The camera of a sewer crawler rolls endlessly about its own axis. This is the rotating housing round its fixed spindle; 100 a year. Distances run forward from the spindle's mounting face.
- The spindle's 50 mm flange ends at 7 mm.
- Two lip seals, 25 x 35 x 5, lie at 8 to 18. A 20 x 32 x 7 bearing lies at 19.5 to 26.5, its outer ring pressed in.
- A 31 mm gear, fixed to the spindle, lies at 35 to 39. A 10 mm pinion meshes with it, 19.5 off the axis. The pinion's rear journal runs in a 3 x 7 x 2 bearing at 32.7 to 34.7.
- A round plate with motor and front bearing seats at 39.5. It is 62.94 mm across and must run true with the rear bearing. Three M3 screws hold it, on a 25 mm radius, and a 3 mm pin pressed into the housing, 19.5 off the axis, sets its angle. Seen from the front and counted anticlockwise from the pinion, the screws lie at 30°, 150° and 270°, the pin at 90°.
- A camera fork joins at 63, with a 6 mm spigot for a 63 mm bore and four M3 threads on a 36 mm radius, the first at 45° to the pinion.
- It holds 1 bar, in water or gas.

Seals, bearing, plate and fork all share one axis, so this is a turned piece in aluminium 6061, anodised.

From the rear the bore steps down: 35 mm for the seals, then 31.99 for the bearing, against a shoulder of 28. All three go in from that side. From the front a 63 mm bore takes the plate, which is located on its rim, and then the fork's spigot with its O-ring. Between them a 33 mm room clears the gear, and a 12 mm pocket beside it holds the pinion and its small bearing.

Outside, the 50 mm neck steps up to 54 mm and then grows by a cone to 82 mm.

The fork's four screws come from behind, so no screw opens into the dry room. Their heads sit in 7 mm notches that run in from the cone to 50 mm, leaving 13 mm to clamp. The price is a wall of only 1 mm, at its thinnest, between each notch and the 63 mm bore.

The model, in FreeCAD:

```python
"""Barrel."""

import math

import FreeCAD as App
import Part
from FreeCAD import Vector

PITCH = {1.6: 0.35, 2: 0.4, 2.5: 0.45, 3: 0.5, 4: 0.7, 5: 0.8, 6: 1}  # ISO 261, coarse
CLEARANCE = {1.6: 1.8, 2: 2.4, 2.5: 2.9, 3: 3.4, 4: 4.5, 5: 5.5, 6: 6.6}  # ISO 273, medium
PRESS = 0.02
SEAT = 0.01
LEAD_IN = 0.4
END_FLOAT = 0.2  # the plate's pin ends this far short of the circuit board in front of it
B6804 = (20, 32, 7, 23.8)
B618_3 = (3, 7, 2, 4.3)
ROLL_SEAL = (25, 35, 5)
NECK_D, NECK_T, BARREL_RING, CONE_END, BARREL_END, HEAD_D = 50, 7, 14, 48, 63, 82
ROLL_SEALS_AT = 13
ROLL_BEARING_AT = 19.5
BARREL_BORE = 63
CHASSIS_AT = 39.5
CHASSIS_TOP = 48
CHASSIS_PIN_R = 19.5
POST_R = 25
POST = (2.7, 5, 4)
CHASSIS_SCREW_ANGLE = 30
CHASSIS_PIN = (3, 20)
PINION_ROOM = 12
FINE_MODULE = 0.5
FINE_PINION_Z = 18
ROLL_GEAR_Z = 60
FINE_W = 4
ROLL_MOTOR_X = FINE_MODULE * (FINE_PINION_Z + ROLL_GEAR_Z) / 2
JOURNAL_RELIEF = (6.4, 0.55)
FINE_TEETH_AT = 9
FINE_COLLAR = 0.3
HEAD_BOLT_R = 36
HEAD_BOLT_AT = 50
UP, DOWN = Vector(0, 0, 1), Vector(0, 0, -1)


def drilled(at, d, depth):
    return Part.makeCylinder(d / 2, depth, at, DOWN)


def seat(at, d, depth, lead=LEAD_IN):
    return [drilled(at, d, depth), Part.makeCone(d / 2 + lead, d / 2, lead, at, DOWN)]


def tapped(at, m, depth):
    return [drilled(at, m, depth), drilled(at, m - PITCH[m], depth + 2 * PITCH[m])]


def polar(radius, count, start, z=0):
    angles = [math.radians(start + i * 360 / count) for i in range(count)]
    return [Vector(radius * math.cos(a), radius * math.sin(a), z) for a in angles]


def contour(start, steps, way, lead, least):
    """(radius, z) along one side of a turned piece. A step is (diameter, end), or (diameter, end, end diameter) for a cone; the outer corners of shoulders higher than least get a lead-in."""
    points, z = [], start
    for d, end, *cone in steps:
        points += [p for p in ((d / 2, z), ((cone[0] if cone else d) / 2, end)) if not points or p != points[-1]]
        z = end
    ends = [(points[0][0] - way * 9, start), *points, (points[-1][0] - way * 9, z)]
    out = []
    for a, (r, z), b in zip(ends, ends[1:], ends[2:]):
        if a[1] == z and b[0] == r and way * (r - a[0]) > least and b[1] - z > 2 * lead:
            out += [(r - way * lead, z), (r, z + lead)]
        elif b[1] == z and a[0] == r and way * (r - b[0]) > least and z - a[1] > 2 * lead:
            out += [(r, z - lead), (r - way * lead, z)]
        else:
            out.append((r, z))
    return out


def contours(start, outside, inside, lead=LEAD_IN, least=1.3):
    return contour(start, outside, 1, lead, least), contour(start, inside, -1, lead, least)


def half_section(turning):
    outside, inside = contours(**turning)
    points = [Vector(r, 0, z) for r, z in outside + inside[::-1]]
    return Part.Face(Part.makePolygon(points + points[:1]))


ROLL_GEAR_AT = ROLL_BEARING_AT + B6804[2]
JOURNAL_AT = FINE_TEETH_AT + FINE_W + FINE_COLLAR
ROLL_FLOOR = CHASSIS_TOP - JOURNAL_AT
HEAD_BOARD_AT = CHASSIS_TOP + POST[2]


def pinion_bearing_seat(at):
    return seat(at, B618_3[1] - SEAT, B618_3[2], 0.2) + [drilled(at, JOURNAL_RELIEF[0], B618_3[2] + JOURNAL_RELIEF[1])]


def slot(length, width):
    """A slot along x, length between the centres of its ends."""
    x, y = length / 2, width / 2
    return Part.Face(Part.Wire([
        Part.makeLine(Vector(-x, -y, 0), Vector(x, -y, 0)),
        Part.Arc(Vector(x, -y, 0), Vector(x + y, 0, 0), Vector(x, y, 0)).toShape(),
        Part.makeLine(Vector(x, y, 0), Vector(-x, y, 0)),
        Part.Arc(Vector(-x, y, 0), Vector(-x - y, 0, 0), Vector(-x, -y, 0)).toShape(),
    ]))


BARREL = dict(start=NECK_T + 0.5, outside=[(NECK_D, BARREL_RING), (NECK_D + 4, CONE_END, HEAD_D), (HEAD_D, BARREL_END)],
              inside=[(ROLL_SEAL[1], ROLL_SEALS_AT + ROLL_SEAL[2]), (B6804[1] - SEAT, ROLL_GEAR_AT), (28, ROLL_FLOOR), (33, CHASSIS_AT), (BARREL_BORE, BARREL_END)])
CHASSIS_PIN_AT = HEAD_BOARD_AT - END_FLOAT - CHASSIS_PIN[1]

barrel = half_section(BARREL).revolve(Vector(0, 0, 0), UP, 360)

pinion = Vector(ROLL_MOTOR_X, 0, ROLL_FLOOR)
cuts = [Part.makeCylinder(PINION_ROOM / 2, CHASSIS_AT - ROLL_FLOOR, pinion, UP)]
cuts += pinion_bearing_seat(pinion)

for at in polar(POST_R, 3, CHASSIS_SCREW_ANGLE, CHASSIS_AT):
    cuts += tapped(at, 3, 8)
cuts.append(drilled(Vector(0, CHASSIS_PIN_R, CHASSIS_AT), CHASSIS_PIN[0] - PRESS, CHASSIS_AT - CHASSIS_PIN_AT))

# notches for the fork's screws
notch = slot(10, 7).extrude(Vector(0, 0, HEAD_BOLT_AT))
notch.translate(Vector(HEAD_BOLT_R + 5, 0, 0))
for i in range(4):
    cuts.append(notch.rotated(Vector(0, 0, 0), UP, 45 + 90 * i))
for at in polar(HEAD_BOLT_R, 4, 45):
    cuts.append(Part.makeCylinder(CLEARANCE[3] / 2, BARREL_END + 1, at, UP))

for tool in cuts:
    barrel = barrel.cut(tool)

result = barrel.removeSplitter()
Part.show(result)
```
